Two work lamps stand side by side on a post above a drilling boom, where stones fall and hoses swing past. Each is 115 mm square and 63 mm deep, held from behind by one central M8 screw, with an 8 mm lead that leaves its back 32 mm to one side of the screw. Design the piece that carries both lamps and shields their backs and sides; flat plates will be welded on to close it above and below, and 40 are wanted a year.

The back has to carry the lamps and the sides have to take the knocks, so I make both from one strip: S235, 6 thick, cut flat and bent twice into a U. It is 306 wide, 98 deep and 160 high.

The lamps sit 66 to each side of the middle. That leaves 17 between them and about 23 to each side wall, enough for fingers and for the inside bends of 10 radius. The sides reach 29 beyond the lenses, so a hose that swings past meets steel first. The height leaves 22 above and below each lamp.

Each lamp has a 9 hole for its screw and, 32 beside it, a 14 hole for its lead. Both lie behind the lamp, so the lead is never exposed at the front. The straight upper and lower edges give the closing plates a plain weld.

The part in build123d (millimetres):

```python
"""Lamp guard."""

import functools
import math
from collections import namedtuple
from build123d import *

Y = Vector(0, 1, 0)
Z = Vector(0, 0, 1)
BOTH = (1, -1)
S235 = "mild steel S235"
ORANGE = "#e8681c paint"
CLEARANCE = {3: 3.4, 5: 5.5, 6: 6.6, 8: 9, 10: 11, 12: 13.5, 16: 17.5, 20: 22, 24: 26}
FINE_PITCH = {18: 1.5, 27: 2}  # ISO 9974 ports
PITCH = {3: 0.5, 5: 0.8, 6: 1, 8: 1.25, 10: 1.5, 12: 1.75, 16: 2, 20: 2.5, 24: 3, **FINE_PITCH}
pieces = {}


def title(make):
    """A piece's name: make_boom_tube gives "Boom tube"."""
    return make.__name__.removeprefix("make_").replace("_", " ").capitalize()


def listed(**entry):
    def enter(make):
        pieces[title(make)] = entry if "bought" in entry else {"folder": make.__name__.removeprefix("make_"), **entry}
        return functools.cache(make)

    return enter


def made(material, finish, **more):
    return listed(material=material, finish=finish, **more)


Eye = namedtuple("Eye", "x y r")


def course(corners, closed=True):
    """Lines and arcs through corners: (x, y), (x, y, fillet radius), or an Eye that is passed anticlockwise."""
    rounds = []
    for k, corner in enumerate(corners):
        here, r = Vector(corner[:2]), corner[2] if len(corner) > 2 else 0
        if r and not isinstance(corner, Eye):
            back, ahead = ((Vector(corners[n % len(corners)][:2]) - here).normalized() for n in (k - 1, k + 1))
            here += (back + ahead).normalized() * r / math.sqrt((1 - back.dot(ahead)) / 2)
            r = math.copysign(r, ahead.cross(back).Z)
        rounds.append((here, r))
    runs = []
    for (a, ra), (b, rb) in zip(rounds, rounds[1:] + rounds[:closed]):
        way = (b - a).normalized().rotate(Axis.Z, math.degrees(math.asin((ra - rb) / (b - a).length)))
        runs.append((a + way.cross(Z) * ra, b + way.cross(Z) * rb, way, rb))
    edges = []
    for (start, end, way, r), following in zip(runs, runs[1:] + runs[:1]):
        edges.append(Edge.make_line(start, end))
        if r:
            edges.append(Edge.make_tangent_arc(end, way, following[0]))
    return edges


Drilling = namedtuple("Drilling", "at way d depth kind", defaults=("plain",))  # kind: plain, tapped or reamed


def drilled(blank, drillings):
    """Drills a blank. A tapped hole is drawn at its major diameter, with the core drilled four pitches deeper."""
    with BuildPart() as part:
        add(blank)
        for hole in drillings:
            with Locations(Plane(hole.at, z_dir=hole.way)):
                Cylinder(hole.d / 2, hole.depth, align=STANDING, mode=Mode.SUBTRACT)
                if hole.kind == "tapped":
                    Cylinder(core(hole.d) / 2, hole.depth + 4 * PITCH[hole.d], align=STANDING, mode=Mode.SUBTRACT)
    return part.part


def core(d):
    return round(d - PITCH[d], 1)


STANDING = (Align.CENTER, Align.CENTER, Align.MIN)
Fold = namedtuple("Fold", "t radius corners")  # sheet thickness, inside radius, and the corners of its middle line


def middle_line(fold):
    first, *bends, last = fold.corners
    return course([first, *((x, y, fold.radius + fold.t / 2) for x, y in bends), last], closed=False)


def folded(fold, width, drillings=()):
    """Bent sheet: its section lies in XY, and it runs from z = 0 to width."""
    skins = []
    for s in BOTH:
        skins.append([])
        for edge in middle_line(fold):
            a, b, c = (edge @ u + (edge % u).cross(Z) * s * fold.t / 2 for u in (0, 0.5, 1))
            skins[-1].append(Edge.make_line(a, c) if edge.geom_type == GeomType.LINE else Edge.make_three_point_arc(a, b, c))
    ends = [Edge.make_line(skins[0][k] @ u, skins[1][k] @ u) for k, u in ((0, 0), (-1, 1))]
    with BuildPart() as part:
        extrude(Face(Wire(skins[0] + skins[1] + ends)), amount=width, dir=Z)
    return drilled(part.part, drillings)


LAMP_BOX_T = 6
LAMP_LEAD = 32  # from a lamp's screw to its lead


def lamp_holes(xs, y, z, t):
    return [Drilling((x + dx, y - t / 2, z), Y, d, t) for x in xs for dx, d in ((0, CLEARANCE[8]), (LAMP_LEAD, 14))]


GUARD_HALF = 150
GUARD_H = 160
LAMP_GUARD = Fold(LAMP_BOX_T, 10, [(-GUARD_HALF, -95), (-GUARD_HALF, 0), (GUARD_HALF, 0), (GUARD_HALF, -95)])
GUARD_LAMPS = (-66, 66)


@made(S235, ORANGE)
def make_lamp_guard():
    return folded(LAMP_GUARD, GUARD_H, lamp_holes(GUARD_LAMPS, 0, GUARD_H / 2, LAMP_BOX_T))


result = make_lamp_guard()
```
